- Encloses a winch drum and carries its outer bearing.
- Datum: drum axis; x forward, y along the axis, z up.
- Gear case: face at y = -30, with a Ø135.8 pilot 3 mm long.
- Inside: a liner Ø135.8, ending at y = 50; then a 6205 bearing (Ø52 × 15) at y = 52 to 67, free to slide.
- Deck below at z = -71, reaching x = -76 to 92 and y = 106; M6 screws come up at (-62, 0), (-62, 88), (62, 52), (62, 88).
- Bracket on the front plane x = 92, M8 screw at y = 0, z = -10.
- Rope leaves forward at z = -60, y = -21 to 19; a new one enters at y = 37.
- M12 × 1 limit switch from the rear at y = 18, z = 0.
- Two M6 rope-clamp screws, 36 mm off the axis, are tightened from the far end.
- Bearing load about 1.3 kN, 2.3 kN at the drive's limit.
- 150 a year.

The bearing must line up with the gear case, so pilot bore and bearing seat belong in one piece. At this volume it is milled from an aluminium block in five set-ups. The Ø136 bore locates on the pilot. The Ø52 seat behind it is 21 mm deep for a 15 mm bearing, which leaves the outer ring free to slide.

The lower half is a square block, because deck and bracket both need flat faces and threads. Above the axis the outside follows the bore at 76 mm radius, an 8 mm wall.

A slot from y = -24.5 to 42 opens the underside and front for the rope. The far wall is 35 mm thick above the axis and holds the bearing. Above the seat it has a 56 × 28 mm window, so the clamp screws can be reached without taking the winch apart, and two M4 threads for its lid. Two pockets, 8 mm deep with a rib between them, take weight out of the front.

CAD program (build123d, mm):

```python
"""Drum housing."""

import functools
import math
from build123d import *

LEAD = 0.5
PITCH = {3: 0.5, 4: 0.7, 5: 0.8, 6: 1, 8: 1.25, 10: 1.5, 12: 1.75, 16: 2, 20: 2.5}
DRILL_TIP = 0.3  # height of a 118 degree point, in diameters
DECK_TOP = -71
DECK_T = 25
DECK_FRONT = 92
DECK_SIDE = 106
CASE_FAR = -30
HUMP_R, HUMP_END, BLOCK_TOP = 76, 85, 4
HOUSING_BORE, HOUSING_BORE_END = 136, 50
HOUSING_SCREWS = [(-62, 0), (-62, 88), (62, 52), (62, 88)]
HOUSING_POCKET, HOUSING_POCKETS, HOUSING_POCKET_DEEP = (48, 18), [(74, -15), (74, -40)], 8  # in its front, with a rib between them
CLAMP_WINDOW = (56, 28)
CLAMP_WINDOW_Z = 44
CLAMP_LID_SCREW = 36
ROPE_WINDOW = (-24.5, 42)
FAR_BEARING = 52
LOWER_Y = 18
WINCH_SCREWS = [(-85, DECK_TOP - DECK_T / 2), (0, DECK_TOP - DECK_T / 2), (85, DECK_TOP - DECK_T / 2), (0, -10)]
DOWN = (0, 0, -1)
FORE = (1, 0, 0)
AFT = (-1, 0, 0)
NEAR = (0, -1, 0)
FAR = (0, 1, 0)


def facing(way, points):
    """Places on a face that looks that way: holes run into it, and screws stand on it."""
    return [Plane(origin=p, z_dir=way).location for p in points]


def half_section(points):
    with BuildSketch(Plane.XZ) as section:
        Polygon(*points, align=None)
    return section.sketch


@functools.cache
def hole_shape(points):
    with BuildPart() as hole:
        revolve(half_section([(0, points[0][1]), *points, *([(0, points[-1][1])] if points[-1][0] else [])]), Axis.Z)
    return hole.part


def sink(places, *points):
    with Locations(*places):
        add(hole_shape(points), mode=Mode.SUBTRACT)


def drilled(places, d, depth, above=0):
    sink(places, (d / 2, above), (d / 2, -depth))


def seat(places, d, depth):
    """A bore that fits, with its lead-in."""
    sink(places, (d / 2 + LEAD, 0), (d / 2, -LEAD), (d / 2, -depth))


def tapped(places, size, depth):
    """A blind thread; the drill goes three pitches further."""
    core, floor = size - PITCH[size], depth + 3 * PITCH[size]
    sink(places, (size / 2, 0), (size / 2, -depth), (core / 2, -depth), (core / 2, -floor), (0, -floor - DRILL_TIP * core))


def at_points(sketch, points):
    """The corners of a sketch that lie at these points."""
    return [v for v in sketch.vertices() if any(math.hypot(v.X - x, v.Y - y) < 0.01 for x, y in points)]


with BuildPart() as housing:
    with BuildSketch(Plane.XZ.offset(-CASE_FAR)):
        Polygon((-HUMP_R, DECK_TOP), (DECK_FRONT, DECK_TOP), (DECK_FRONT, BLOCK_TOP), (-HUMP_R, BLOCK_TOP), align=None)
    extrude(amount=CASE_FAR - DECK_SIDE + 2)
    with BuildSketch(Plane.XZ.offset(-CASE_FAR)) as hump:
        with BuildLine():
            Polyline((-HUMP_R, BLOCK_TOP), (-HUMP_R, 0), (DECK_FRONT, 0), (DECK_FRONT, BLOCK_TOP), (HUMP_R, BLOCK_TOP))
            ThreePointArc((HUMP_R, BLOCK_TOP), (0, HUMP_R), (-HUMP_R, BLOCK_TOP))
        make_face()
        fillet(at_points(hump, [(HUMP_R, BLOCK_TOP)]), 12)
    extrude(amount=CASE_FAR - HUMP_END)
    mouth = facing(NEAR, [(0, CASE_FAR, 0)])
    seat(mouth, HOUSING_BORE, HOUSING_BORE_END - CASE_FAR)
    seat(facing(NEAR, [(0, HOUSING_BORE_END, 0)]), 52, FAR_BEARING + 19 - HOUSING_BORE_END)  # 6205, free to slide
    with BuildSketch(Plane.XY.offset(DECK_TOP)):
        with Locations((DECK_FRONT / 2 + 10, sum(ROPE_WINDOW) / 2)):
            RectangleRounded(DECK_FRONT + 20, ROPE_WINDOW[1] - ROPE_WINDOW[0], 7)
    extrude(amount=20, mode=Mode.SUBTRACT)
    tapped(facing(DOWN, [(x, y, DECK_TOP) for x, y in HOUSING_SCREWS]), 6, 12)
    tapped(facing(FORE, [(DECK_FRONT, *WINCH_SCREWS[3])]), 8, 15)
    drilled(facing(AFT, [(-HUMP_R, LOWER_Y, 0)]), 12, 12)  # M12 x 1
    with BuildSketch(Plane.YZ.offset(DECK_FRONT)):
        with Locations(*HOUSING_POCKETS):
            RectangleRounded(*HOUSING_POCKET, 7)
    extrude(amount=-HOUSING_POCKET_DEEP, mode=Mode.SUBTRACT)
    with BuildSketch(Plane.XZ.offset(-HUMP_END)):
        with Locations((0, CLAMP_WINDOW_Z)):
            RectangleRounded(*CLAMP_WINDOW, 8)
    extrude(amount=HUMP_END - HOUSING_BORE_END, mode=Mode.SUBTRACT)
    tapped(facing(FAR, [(side * CLAMP_LID_SCREW, HUMP_END, CLAMP_WINDOW_Z) for side in (-1, 1)]), 4, 8)

result = housing.part
```
